Housing for one digit's drive; 300 a year. Origin on the 3 mm knuckle pin, which lies along Z; X to the fingertip, Y to the back.

- Worm: along X at Y 14.75, 11.1 mm across, thread X ±5, ends ±12.5. Thrust bearings 9 x 4 mm at both ends of the thread, a 6 x 3 bush behind, an M12 x 0.5 cap in front.
- Gearmotor: 10 mm, from the rear; face at X -13, nose 6.5 long with a flat.
- Wheel on the pin: 22.2 x 5 mm, between plates 8 mm wide overall, whose lugs stop at Y 7.9.
- Link: 1.5 mm thick, centred on Z 6.35; 2 mm pin at X 5.5, Y 3.4, from Z 4.4 to 8.4, its ends chamfered 0.2 mm.
- Floor at Y 1.5: M3 at X -21.5, Z ±3.6. Wheel guard: M2 at X -14.

The next drive is 22 mm away. Worm and link each bring up to 450 N. A finger knocked back, its lugs against their stop at X 9, bears 140 N at its tip, 90 mm from the pin; its link then pulls with 1.1 kN, along a line 1.3 mm from the knuckle pin. It runs in grease.

Everything is held to one pin and one worm axis, so the box is a single block of 7075, milled and anodised.

The worm's bore steps down from the front: thread, chamber, 9 mm bearing seat, 6 mm bush seat. All of it goes in from that side, and the motor enters a 10 mm seat from the rear, where a set screw meets its flat. The rear thrust lands on a solid shoulder.

The body is 13.6 mm wide, which leaves 0.8 mm beside the M12 thread. An 8.3 mm slot lets the plates swing, and its roof at Y 7.9 is their stop. A stepped pocket above it clears the wheel.

The link runs in a fork, with an ear over it that reaches to Z 8.4. Its pin is held at both ends, so 450 N presses the seats with about 110 MPa; held at one end only, the pin would also bend. When a finger is knocked back, the link's 1.1 kN presses the seats with about 280 MPa, which 7075 still bears. The heel is 6 mm thick, which gives the two M3 screws full threads. A finger knocked back presses the roof with up to 1,560 N, the link's pull included, and tips the box about the heel's end, 5.7 mm behind the screws: they pull with about 1.4 kN each, and the heel bends across their holes with about 340 MPa, where 7075 bears 500.

CAD program (CadQuery, mm):

```python
"""Worm box. Worm and bearings go in from the front, the gearmotor from the rear. It is packed with lithium grease.
The link's pin is held at both ends, in the cheek and in an ear over it: the link's 450 N as the wheel slips press these seats with 110 MPa."""

import math
import cadquery as cq

PITCHES = {2: 0.4, 2.5: 0.45, 3: 0.5, 4: 0.7, 5: 0.8}  # ISO coarse threads
TIGHT = 0.02  # holes for dowels take the undersize reamer


def polar(radius, angle):
    return radius * math.cos(math.radians(angle)), radius * math.sin(math.radians(angle))


MODULE = 0.8
TEETH = 25
WORM_PITCH_D = 9.5
WORM_Y = (WORM_PITCH_D + MODULE * TEETH) / 2
WORM_HALF = 5
WORM_END = 12.5
THRUST = (4, 9, 4)
THRUST_SEAT = 1.5
WORM_BUSH = (4, 6, 3)
CAP_THREAD = 12
CAP_PITCH = 0.5
MOTOR_D = 10
MOTOR_FACE = -13
MOTOR_NOSE = 6.5
MOTOR_SCREW = -17.3
BOX_HALF, BOX_TOP, BOX_FOOT, BOX_CHEEK, BOX_HEEL, BOX_HEEL_T, BOX_BEVEL = 6.8, 21.6, 1.5, -4.5, -27.2, 6, 3.5
BOX_FRONT, BOX_REAR = WORM_END, MOTOR_FACE - MOTOR_NOSE
BOX_SLOT, BOX_SLOT_REAR, BOX_ROOF, LEAD_IN = 4.15, -11.8, 7.9, 0.4
BOX_POCKET_HALF, BOX_POCKET_STEPS = 2.8, [(9.3, 9.3), (7.3, 10.2)]  # half the length of each step, and its roof
BOX_SCREW, BOX_SCREW_X, BOX_SCREW_ZS = 3, -21.5, (3.6, -3.6)
GUARD_SCREW = -14
KNUCKLE_PIN, LINK_PIN, RUNNING = 3, 2, 0.05
LINK_ANCHOR = (5.5, 3.4)
LINK_Z = 5.6
LINK_T = 1.5
FORK_LOW, FORK_HIGH, FORK_TOP = LINK_Z - RUNNING, LINK_Z + LINK_T + RUNNING, 8.4  # the link lies in a fork of the worm box
FORK_CENTRE, FORK_R, FORK_EAR = (10.6, 2), 8, [(*LINK_ANCHOR, 2.8), (4, 9, 2.5), (-0.5, 5.5, 2.5)]  # its slot and its outer ear


def belt(plane, *discs):
    """Draws a taut line, anticlockwise round discs (x, y, radius), on a workplane."""
    spans = []
    for (x0, y0, r0), (x1, y1, r1) in zip(discs, discs[1:] + discs[:1]):
        spans.append(math.degrees(math.atan2(y1 - y0, x1 - x0) - math.asin((r1 - r0) / math.hypot(x1 - x0, y1 - y0))) - 90)
    line = plane
    for k, (x, y, r) in enumerate(discs):
        came, swept = spans[k - 1], (spans[k] - spans[k - 1]) % 360
        start, mid, end = [(x + dx, y + dy) for dx, dy in (polar(r, came + swept * f) for f in (0, 0.5, 1))]
        line = line.lineTo(*start) if k else line.moveTo(*start)
        line = line.threePointArc(mid, end)
    return line.close()


def box_plan():
    heel, cheek = BOX_FOOT + BOX_HEEL_T, BOX_SLOT_REAR - 0.6
    plan = (
        cq.Workplane("XY")
        .workplane(offset=-BOX_HALF)
        .polyline([(BOX_HEEL, BOX_FOOT), (cheek, BOX_FOOT), (cheek, BOX_CHEEK), (BOX_FRONT, BOX_CHEEK), (BOX_FRONT, BOX_TOP),
                   (BOX_REAR, BOX_TOP), (BOX_REAR, heel), (BOX_HEEL, heel)])
        .close()
        .extrude(2 * BOX_HALF)
    )
    for x, y, r in ((cheek, BOX_FOOT, 2.1), (cheek, BOX_CHEEK, 2), (BOX_FRONT, BOX_CHEEK, 4), (BOX_REAR, heel, 2.1), (BOX_HEEL, heel, 0.5)):
        plan = plan.edges(cq.selectors.NearestToPointSelector((x, y, 0))).fillet(r)
    return plan


def box_pockets():
    """Seen from the palm: the seat of the guard, the slot for the plates and the two steps of the pocket for the wheel, each with its roof."""
    return [(BOX_REAR, BOX_FRONT + 4, BOX_SLOT, BOX_FOOT), (BOX_SLOT_REAR, BOX_FRONT + 4, BOX_SLOT, BOX_ROOF),
            *[(-length, length, BOX_POCKET_HALF, roof) for length, roof in BOX_POCKET_STEPS]]


THRUST_END = WORM_HALF + THRUST[2]
CAP_REAR, CHAMBER_D = THRUST_END - THRUST_SEAT, CAP_THREAD - CAP_PITCH
BUSH_END = -THRUST_END - WORM_BUSH[2] - 0.1
SET_SCREW_DEPTH = WORM_Y - MOTOR_D / 2 - BOX_FOOT + 0.3
# x and radius along the worm's axis, from the front
BOX_BORE = [
    (BOX_FRONT, 0), (BOX_FRONT, CAP_THREAD / 2),
    (CAP_REAR - 1, CAP_THREAD / 2), (CAP_REAR - 1, CHAMBER_D / 2),
    (-CAP_REAR, CHAMBER_D / 2), (-CAP_REAR, THRUST[1] / 2 + LEAD_IN), (-CAP_REAR - LEAD_IN, THRUST[1] / 2),
    (-THRUST_END, THRUST[1] / 2), (-THRUST_END, WORM_BUSH[1] / 2 + LEAD_IN), (-THRUST_END - LEAD_IN, WORM_BUSH[1] / 2),
    (BUSH_END, WORM_BUSH[1] / 2), (BUSH_END, (WORM_BUSH[0] + 1) / 2),
    (MOTOR_FACE, (WORM_BUSH[0] + 1) / 2), (MOTOR_FACE, MOTOR_D / 2),
    (BOX_REAR + LEAD_IN, MOTOR_D / 2), (BOX_REAR, MOTOR_D / 2 + LEAD_IN), (BOX_REAR, 0),
]

box = box_plan().faces(">Y").edges("|X").chamfer(BOX_BEVEL)

ear = belt(cq.Workplane("XY", origin=(0, 0, BOX_HALF)), *FORK_EAR).extrude(FORK_TOP - BOX_HALF)
fork = (
    cq.Workplane("XY", origin=(*FORK_CENTRE, FORK_LOW))
    .moveTo(-FORK_R, -10)
    .lineTo(10, -10)
    .lineTo(10, FORK_R)
    .lineTo(0, FORK_R)
    .threePointArc(polar(FORK_R, 135), (-FORK_R, 0))
    .close()
    .extrude(FORK_HIGH - FORK_LOW)
)
box = box.union(ear).cut(fork)

for x0, x1, half, roof in box_pockets():
    pocket = (
        cq.Workplane("XY", origin=((x0 + x1) / 2, (BOX_CHEEK + roof) / 2, 0))
        .box(x1 - x0, roof - BOX_CHEEK, 2 * half)
        .edges("|Y")
        .fillet(2.1)
    )
    box = box.cut(pocket)

mouth = BOX_SLOT + LEAD_IN
lead_in = (
    cq.Workplane("YZ")
    .workplane(offset=BOX_REAR)
    .polyline([(BOX_CHEEK, -mouth), (BOX_CHEEK + LEAD_IN, -BOX_SLOT), (BOX_CHEEK + LEAD_IN, BOX_SLOT), (BOX_CHEEK, mouth)])
    .close()
    .extrude(BOX_FRONT - BOX_REAR)
)
bore = cq.Workplane("XY", origin=(0, WORM_Y, 0)).polyline(BOX_BORE).close().revolve(360, (0, 0, 0), (1, 0, 0))
box = box.cut(lead_in).cut(bore)

# Reamed for pressed dowels, the knuckle's with a lead-in
box = (
    box.copyWorkplane(cq.Workplane("XY", origin=(0, 0, BOX_HALF)))
    .pushPoints([(0, 0)])
    .cskHole(KNUCKLE_PIN - TIGHT, KNUCKLE_PIN + 0.6, 90, depth=2 * BOX_HALF)
    .copyWorkplane(cq.Workplane("XY", origin=(0, 0, FORK_TOP)))
    .pushPoints([LINK_ANCHOR])
    .hole(LINK_PIN - TIGHT, FORK_TOP - BOX_SLOT)
)

# Tapped from the foot: box screws, guard screw with its pilot, set screw of the motor
box = (
    box.copyWorkplane(cq.Workplane("XZ", origin=(0, BOX_FOOT, 0)))
    .pushPoints([(BOX_SCREW_X, z) for z in BOX_SCREW_ZS])
    .hole(BOX_SCREW, BOX_HEEL_T + 1)
    .pushPoints([(GUARD_SCREW, 0)])
    .hole(2, 5.3)
    .pushPoints([(GUARD_SCREW, 0)])
    .hole(2 - PITCHES[2], 6.3)
    .pushPoints([(MOTOR_SCREW, 0)])
    .hole(2.5, SET_SCREW_DEPTH)
)

result = box
```
